A toy robot footballer needs a left hand with four fingers and a thumb, half closed, that a child can twist at the wrist and that stays as set.

The forearm closes round it in two halves. Measured from the back of the palm toward the elbow, the wrist bearing is 9.6 mm in diameter and runs from 0.1 to 2.7 mm. Behind it there is room 13 mm across, down to 6.5 mm, where a screw post stands. Nothing limits the hand on the finger side, but keep its reach to about 20 mm so that the arm's loads hold.

The worst load is 70 N at the fingertips, shared across the fingers. The toy is also dropped from 850 mm. We need 100,000 left hands a year.

One ABS moulding does the whole hand. A flanged stub is trapped when the forearm closes, and an O-ring of 8 x 1 mm in its groove gives the friction: the bearing leaves 0.8 mm for the 1 mm cord. A cone leads the ring over the 11.8 mm flange.

The groove is the stub's weakest section, 8 mm outside and about 4 mm inside. The fingertips are 19 mm from it, so 70 x 19 / 47 = 28 MPa, which ABS can take with little to spare. The stub is cored to avoid a thick lump.

The fingers sit at a 4 mm pitch and get shorter and thinner toward the little one. Webs fill them on the inside, so they share the load; only grooves 1.2 mm deep along the back separate them. The thumb stands opposite the index finger. The mould needs a stepped parting and two slides, one for the stub's hollow and one for the finger grooves.

CAD program (build123d, mm):

```python
"""Left hand."""

import math
from functools import cache
from build123d import *

RIB_DRAFT = 0.7  # the palm and the fingers' webs
FIT_DRAFT = 0.55  # the stub's hollow
GAP = 0.1
FLANGE_T = 1
GROOVE_R = 0.4
WRIST_RING = (8, 1)
WRIST_R, WRIST_BORE, WRIST_FLANGE, WRIST_L, WRIST_NOSE = 4.8, 2, 5.9, 2.8, 2.8
HAND_W, PALM_T, PALM_H, PALM_Y, PALM_EDGE = 16.6, 3.7, 14, -0.7, 1.4
FINGER_ROOT, FINGER_JOINT, FINGER_CURL = (3.6, 4.3), (12, 3), -58  # the fingers' centre line; the last joint points this way
FINGERS = [(6.2, 4.4), (5.7, 4.2), (5, 4), (4.1, 3.8)]  # the last joint's length and the thickness, from the index on
FINGER_PITCH, FINGER_W, FINGER_EDGE, FINGER_GROOVE, FINGER_BEND = 4, 4.4, 1.5, 1.2, 4
FINGER_KNUCKLE = (4, 5, 2.3)  # x, y, radius
THUMB, THUMB_T, THUMB_W, THUMB_EDGE = [(2.5, -4.6), (6.8, -9), (10.6, -8.4)], 4.4, 5.8, 1.8


def tan(degrees):
    return math.tan(math.radians(degrees))


def polar(r, degrees):
    return r * math.cos(math.radians(degrees)), r * math.sin(math.radians(degrees))


def outline(corners, z=0.0, inset=0.0):
    """A wire through corners (x, y, radius), drawn in by inset."""
    ring = [(Vector(x, y, z), r) for x, y, r in corners]
    if sum(a.cross(b).Z for (a, _), (b, _) in zip(ring, ring[1:] + ring[:1])) < 0:
        ring.reverse()
    turns = []
    for (a, _), (p, r), (b, _) in zip(ring[-1:] + ring, ring, ring[1:] + ring[:1]):
        u, v = (p - a).normalized(), (b - p).normalized()
        bend = math.atan2(u.cross(v).Z, u.dot(v))
        if abs(bend) < 1e-6:
            continue
        inward = Vector(-u.Y - v.Y, u.X + v.X).normalized()
        p += inward * (inset / math.cos(bend / 2))
        r = max(r - math.copysign(1, bend) * inset, 0.15) if r else 0
        leg = r * math.tan(abs(bend) / 2)
        turns.append((p - u * leg, p + inward * math.copysign(r / math.cos(bend / 2) - r, bend), p + v * leg))
    edges = []
    for (a, m, b), (c, _, _) in zip(turns, turns[1:] + turns[:1]):
        if (a - b).length > 1e-6:
            edges.append(Edge.make_three_point_arc(a, m, b))
        edges.append(Edge.make_line(b, c))
    return Wire(edges)


def turned(profile, at=(0, 0, 0), along=(0, 0, 1)):
    """A solid of revolution from (radius, length) points; a profile that ends off the axis is closed on it."""
    points = [(0, profile[0][1])] * bool(profile[0][0]) + list(profile) + [(0, profile[-1][1])] * bool(profile[-1][0])
    plane = Plane((*at, 0)[:3], x_dir=(0.6, 0.8, 0) if along[2] else (0, 0, -1), z_dir=along)
    face = Face(Wire.make_polygon([plane.from_local_coords((r, 0, h)) for r, h in points]))
    return Solid.revolve(face, 360, Axis(plane.origin, plane.z_dir))


def flanged_stub(r, flange, face, length, nose, ring):
    """A stub along -x from the face, with a groove for its friction ring, the flange that traps it, and a cone that leads the ring on."""
    end, middle, (bore_d, cord) = face - length, face - length / 2, ring
    groove = [(middle + 0.75 * cord, r, 0), (middle + 0.65 * cord, bore_d / 2, GROOVE_R), (middle - 0.65 * cord, bore_d / 2, GROOVE_R),
              (middle - 0.75 * cord, r, 0)]
    corners = [(face + 0.8, 0, 0), (face + 0.8, r, 0), *groove, (end, r, 0), (end - 0.05, flange, 0.2), (end - FLANGE_T, flange, 0.8),
               (end - nose + 0.15, bore_d / 2 - 0.2, 0), (end - nose, 0, 0)]
    return Solid.revolve(Face(outline(corners)), 360, Axis.X).rotate(Axis.X, -90)


def digit(path, thick, knuckled=False):
    """The outline of a finger or the thumb: a bar with a round tip, bent along path."""
    with BuildSketch() as s:
        with BuildLine():
            FilletPolyline(*path, radius=FINGER_BEND)
            offset(amount=thick / 2, side=Side.BOTH)
        make_face()
        if knuckled:
            with Locations(FINGER_KNUCKLE[:2]):
                Circle(FINGER_KNUCKLE[2])
            fillet(s.vertices().sort_by_distance((FINGER_KNUCKLE[0] + 2, FINGER_KNUCKLE[1] + 1))[0], FINGER_BEND / 2)
    return s.sketch


def rounded_bar(shape, top, wide, edge):
    with BuildPart() as p:
        extrude(shape.moved(Pos(0, 0, top)), wide, dir=(0, 0, -1))
        fillet(p.edges().filter_by(Plane.XY), edge)
    return p.part


def finger_line(k):
    """A finger's centre line, and the level of its middle; the index is 0."""
    tip = Vector(*FINGER_JOINT) + Vector(*polar(FINGERS[k][0], FINGER_CURL))
    return [FINGER_ROOT, FINGER_JOINT, (tip.X, tip.Y)], FINGER_PITCH * ((len(FINGERS) - 1) / 2 - k)


def finger(k):
    """It is flat toward its neighbours, and a web fills the inside of the hand: the grooves run along the back."""
    path, level = finger_line(k)
    with BuildPart() as p:
        add(rounded_bar(digit(path, FINGERS[k][1], True), level + FINGER_W / 2, FINGER_W, FINGER_EDGE))
        for side, shorter in ((1, k), (-1, k + 1)):
            if 0 < shorter < len(FINGERS):
                split(bisect_by=Plane((0, 0, level + side * FINGER_PITCH / 2), z_dir=(0, 0, side)), keep=Keep.BOTTOM)
                web = digit(finger_line(shorter)[0], FINGERS[k][1] + GAP).moved(Pos(0, 0, level))
                web = (web & web.moved(Pos(0, -FINGER_GROOVE))).face()
                add(Solid.extrude_taper(web, Vector(0, 0, side * FINGER_PITCH / 2), -side * RIB_DRAFT))
    return p.part


def wrist_core(far=8):
    """The hollow in the hand's stub."""
    end = PALM_T - 2
    return turned([(WRIST_BORE - 0.6, end), (WRIST_BORE, end - 0.6), (WRIST_BORE + far * tan(FIT_DRAFT), -far)], along=(1, 0, 0))


@cache
def make_left_hand():
    """x runs from the wrist to the finger tips; the fingers lie on +y, the thumb on -y and +z."""
    lean = HAND_W / 2 * tan(RIB_DRAFT)
    with BuildPart() as p:
        for z, back, front in ((-HAND_W / 2, lean, PALM_T - 2 * lean), (0, 0, PALM_T - lean), (HAND_W / 2, lean, PALM_T)):
            with BuildSketch(Plane.XY.offset(z)), Locations(((back + front) / 2, PALM_Y)):
                RectangleRounded(front - back, PALM_H - 2 * back, PALM_EDGE + 0.2)
        loft(ruled=True)
        fillet(p.edges().group_by(Axis.Z)[0] + p.edges().group_by(Axis.Z)[-1], PALM_EDGE)
        add(flanged_stub(WRIST_R - GAP, WRIST_FLANGE, 0, WRIST_L + GAP, WRIST_NOSE, WRIST_RING))
        add(rounded_bar(digit(THUMB, THUMB_T), finger_line(0)[1] + FINGER_W / 2, THUMB_W, THUMB_EDGE))
        for k in range(len(FINGERS)):
            add(finger(k))
        add(wrist_core(), mode=Mode.SUBTRACT)
    return p.part


result = make_left_hand()
```
